Each arm of a flying and diving drone is a carbon tube, 22 mm outside, that slides 36 mm into a socket on the hull and meets keys at the bottom, which set its roll and depth. This part must lock the tube there for good, without moving it off the keys, and fasten to the socket's end face: 34 × 34 mm with 3 mm corners and four M3 inserts on a 25 mm square round the tube's axis. The arm lifts 23 N at 182 mm beyond that face, in air, fresh water and salt water; 80 are needed a year.

The keys already decide where the tube sits, so the collar must not decide it again. It is bonded to the tube in place, after the tube has been pushed home, and then screwed down.

The bore is 22.2 mm, a glue gap of 0.1 mm all round. That is finer than the printer holds, so the collar is printed in PA12 with stock and bored. A 0.5 mm countersink eases the bore's outer edge.

The outline repeats the socket's 34 mm square. At 7 mm thick it leaves 4 mm of nylon under the screw heads, which sink 3 mm into 6 mm counterbores. If the tube pivots on its inner end, the collar bears 23 × 218/39.5 = 127 N, or 0.8 MPa over 22 × 7 mm, which is little for nylon.

The part in CadQuery (millimetres):

```python
"""Arm collar."""

import cadquery as cq

M3_CLEAR = 3.4
LEAD_IN = 0.5
SOCKET_W = 34
SOCKET_CORNER = 3
TUBE_D = 22
COLLAR_T, COLLAR_SCREW_PITCH, COLLAR_GLUE_GAP = 7, 25, 0.1
COLLAR_CBORE = (6, 3)

collar = (
    cq.Workplane("XY")
    .rect(SOCKET_W, SOCKET_W)
    .extrude(COLLAR_T)
    .edges("|Z")
    .fillet(SOCKET_CORNER)
    .faces(">Z")
    .workplane(origin=(0, 0, COLLAR_T))
    .cskHole(TUBE_D + 2 * COLLAR_GLUE_GAP, TUBE_D + 2 * (COLLAR_GLUE_GAP + LEAD_IN), 90)
    .faces(">Z")
    .workplane(origin=(0, 0, COLLAR_T))
    .rarray(COLLAR_SCREW_PITCH, COLLAR_SCREW_PITCH, 2, 2)
    .cboreHole(M3_CLEAR, COLLAR_CBORE[0], COLLAR_CBORE[1])
)

result = collar
```
